- This plate closes the top of a grapple's column and carries the rotating joint's neck.
- Datum: column axis and the plate's underside, which is welded to a tube 270 mm across.
- Neck: foot 376 mm across, with a socket 274 mm across and 6 mm deep that needs centring. Ten M16 bolts on radius 170 mm, 28° to either side of each of five tine directions.
- An oil swivel, 140 mm across, hangs through the middle and floats 2 mm sideways. Five M12 shoulder screws on radius 85 mm, in the tine directions, hold it from above.
- Pairs of cylinder lugs are welded under the plate and against the rim in the tine directions, 215 mm out; they stand 27 to 52 mm to either side of each direction and run in toward the tube. Midway between them, guards are bolted to the rim, also 215 mm out, by two M12 bolts 64 mm apart.
- Load from the neck: 55 kN pull with 20 kNm of tilt.
- Outdoors; 150 a year.

Ten flat mounting places at one distance from the axis make the outline a decagon, 430 mm across flats, cut from S355 plate. Lugs and guards take alternate flats.

The thickness is 30 mm. The neck's bolts put about 270 N/mm on a circle 35 mm outside the tube. Gathered on the tube's smaller circle, that bends the 26 mm left under the seat to about 110 MPa. The rim also takes M12 threads, 20 mm deep, at mid-thickness. Their drillings end just outside the neck's seat.

The seat is a ring sunk 4 mm, and the 273.9 mm pilot left standing inside it centres the neck with 0.1 mm of play. I mill both after welding, since weld heat would pull them out of true. The centre hole is 144 mm, which gives the swivel its 2 mm of float.

CAD program (CadQuery, mm):

```python
"""Top plate. A ring-shaped seat takes the neck, and the pilot inside it centres it."""

from math import cos, radians, sin
import cadquery as cq

TINES = 5
PITCH = 360 / TINES
LEAD_IN = 1
EDGE_BREAK = 0.4  # ground on the open edges of plates too large to tumble, for hands, hoses and paint
TOP_PLATE_T, TOP_PLATE_FLAT = 30, 215
NECK_SEAT, NECK_PILOT = 4, 274  # sunk into the top plate after welding
GUARD_BOLTS = 64
RING_BOLT_R = 170
RING_BOLT_ANGLE = 28
RING_BOLTS = [(RING_BOLT_R * cos(radians(a)), RING_BOLT_R * sin(radians(a))) for k in range(TINES) for a in (k * PITCH - RING_BOLT_ANGLE, k * PITCH + RING_BOLT_ANGLE)]  # clear of the lugs' welds
NECK_D = 376
SWIVEL_D = 140
SWIVEL_BOLTS = (5, 170)
SWIVEL_FLOAT = 2  # the housing follows the shaft by this much, so that the slewing ring's play doesn't load the seals


def polar(r, angle, centre=(0, 0)):
    return centre[0] + r * cos(radians(angle)), centre[1] + r * sin(radians(angle))


def circle_of(count, diameter, first=0):
    return [polar(diameter / 2, first + k * 360 / count) for k in range(count)]


def tapped(d, pitch, depth):
    """Steps of a blind tapped hole."""
    return (d, depth), (d - pitch, depth + 3 * pitch)


HALF_PITCH = PITCH / 2


def top_outline():
    """A flat for each guard and for each pair of lugs."""
    return circle_of(2 * TINES, 2 * TOP_PLATE_FLAT / cos(radians(PITCH / 4)), PITCH / 4)


PILOT_R = NECK_PILOT / 2 - 0.05
TOP_PLATE_SEAT = [(PILOT_R - LEAD_IN, TOP_PLATE_T), (PILOT_R, TOP_PLATE_T - LEAD_IN), (PILOT_R, TOP_PLATE_T - NECK_SEAT), (NECK_D / 2 + 2, TOP_PLATE_T - NECK_SEAT), (NECK_D / 2 + 2, TOP_PLATE_T)]

seat = cq.Workplane("XZ").polyline(TOP_PLATE_SEAT).close().revolve(360, (0, 0), (0, 1))

plate = (
    cq.Workplane("XY")
    .polyline(top_outline()).close()
    .extrude(TOP_PLATE_T)
    .edges("|Z").fillet(20)
    .faces("|Z").edges().chamfer(EDGE_BREAK)
    .cut(seat)
    .copyWorkplane(cq.Workplane("XY"))
    .circle(SWIVEL_D / 2 + SWIVEL_FLOAT).cutThruAll()
    .pushPoints(RING_BOLTS).circle(17.5 / 2).cutThruAll()
    .pushPoints(circle_of(*SWIVEL_BOLTS)).circle(12 / 2).cutThruAll()
)

(thread_d, thread_depth), (drill_d, drill_depth) = tapped(12, 1.75, 20)
for a in (HALF_PITCH + k * PITCH for k in range(TINES)):
    flat = cq.Plane(
        origin=(*polar(TOP_PLATE_FLAT, a), TOP_PLATE_T / 2),
        xDir=(*polar(1, a + 90), 0),
        normal=(*polar(1, a), 0),
    )
    plate = (
        plate.copyWorkplane(cq.Workplane(flat))
        .pushPoints([(GUARD_BOLTS / 2, 0), (-GUARD_BOLTS / 2, 0)])
        .cboreHole(drill_d, thread_d, thread_depth, drill_depth)
    )

result = plate
```
